The side frames of a breaker mechanism stand on bent feet, and each foot is held by one M6 screw from below. This part takes the screw's thread and spreads its grip. Four are used in each breaker: 4,800 a year.

Measured from where the foot's bend ends and its flat begins:

- The foot is 3 mm S355 steel, 20 long, and flat for 12.5.
- Its screw hole is 6.6 mm, 6 from the datum and midway along the foot.
- The screw's end reaches 8.4 above the foot.
- A short circuit lifts the frame with up to 3.8 kN at one foot, pulling at the upright, 4.5 on the other side of the datum.
- The frame is zinc-plated afterwards, and nobody can hold a nut there during assembly.

A nut would grip only round the hole, and the foot would bend between the nut and the upright. A bar that covers the flat up to the bend leaves just 4.5 mm of free lever, instead of 10.5 from the screw's axis.

So the part is a 20 mm length of 12 × 8 bright flat, with an M6 thread through its middle. The 12 mm width puts one edge at the end of the bend and the other 0.5 mm inside the foot's toe. The full 8 mm of height is threaded, and the screw's end stands 0.4 mm out. Levering on the foot's toe, 3.8 kN becomes 3.8 × 17 / 6.5 = 9.9 kN on the screw, or 490 MPa.

S355 welds well to a foot of the same steel, so the bar can't turn or drop when the screw is driven. It is sawn, drilled, tapped and tumbled, and then plated with the frame.

The model, in CadQuery:

```python
"""Foot bar."""

import cadquery as cq

FOOT_W = 20
FOOT_BAR = (12, 8)


def make_foot_bar():
    """Tapped M6. It clamps a frame's foot over its whole width, right up to the bend.

    The origin is on the screw's axis at the foot's upper face, 6 from where the bend ends."""
    wide, high = FOOT_BAR
    return (
        cq.Workplane("XY")
        .rect(wide, FOOT_W)
        .circle(6 / 2)
        .extrude(high)
    )


result = make_foot_bar()
```
